The outer section of a glass lifter's telescopic boom guides an inner section with 800 mm of stroke, 60 a year. Distances run forward from the boom's pivot, which lies 105 mm below the boom's axis. The inner section's rear pads measure 99.7 mm across and 80 mm long. Shims under them can set that width from 97.7 to 102.7 mm, and a groove along the middle of each pad, 20 mm wide and 1.5 mm deep, clears a weld seam. Their middle travels from 253 behind to 547 ahead. The front pads sit in a separate collar, with their middle 891 ahead and their rear edge at 851. Fully out, the front pads press down with 27 kN and the rear ones up with 22 kN, while the lifting cylinder pushes up at 515. Pivot plates are added on both sides, and the outside may be at most 120 mm square. Two sensors with M4 screws 70 mm apart go on the left side, at 530 and 710.

The pads need a straight square bore of 100 mm over the whole stroke. Rolled square tube comes close enough as bought: its bore may be off by almost 2 mm, which the pads' shims take up. Its inner seam must lie in the middle of a side and stand less than 1.5 mm high, to run in a pad's groove; the order must say so. The part is therefore S355 tube, 110 × 110 × 5 mm, sawn to length and drilled. A box folded from plate would need two long welds and would warp.

Bending peaks at the lifting cylinder when the boom is out: 27 kN × 376 mm − 22 kN × 32 mm = 9.45 kN m. The section modulus is about 66,900 mm³, so the stress is 141 MPa against a yield of 355.

The tube is 1,165 mm long. It starts 22 mm behind the drawn-in rear pads and ends 1 mm short of the front pads, so its end face stops them from sliding back. The four sensor holes lie at mid-height of the side wall, where bending stress is almost nil. The tube is powder-coated after its fittings are welded on.

The model, in OpenSCAD:

```openscad
// Boom tube.
//
// x runs forward, y to the left and z up. The origin lies on the tube's axis; the boom's pivot is at x = 90, z = -105.

$fn = 96;
eps = 0.01;

BOOM = [110, 110, 5, 10];  // width, height, wall, corner radius
BOOM_X = [-225, 940];
BOOM_SENSOR_X = 620;
WIRE_SENSOR_X = 800;
SENSOR_PITCH = 70;
SENSOR_SCREW = 4;

half = BOOM[0] / 2;
inner = BOOM[0] / 2 - BOOM[2];

module rounded_rectangle(w, h, r) {
    offset(r = r) square([w - 2 * r, h - 2 * r], center = true);
}

module tube_section(w, h, wall, r) {
    difference() {
        rounded_rectangle(w, h, r);
        rounded_rectangle(w - 2 * wall, h - 2 * wall, r - wall);
    }
}

difference() {
    translate([BOOM_X[0], 0, 0])
        rotate([90, 0, 90])
            linear_extrude(height = BOOM_X[1] - BOOM_X[0])
                tube_section(BOOM[0], BOOM[1], BOOM[2], BOOM[3]);

    // sensor screw holes, through the left wall only
    for (x = [BOOM_SENSOR_X, WIRE_SENSOR_X], s = [1, -1])
        translate([x + s * SENSOR_PITCH / 2, inner - eps, 0])
            rotate([-90, 0, 0])
                cylinder(d = SENSOR_SCREW, h = half - inner + 2 * eps);
}
```
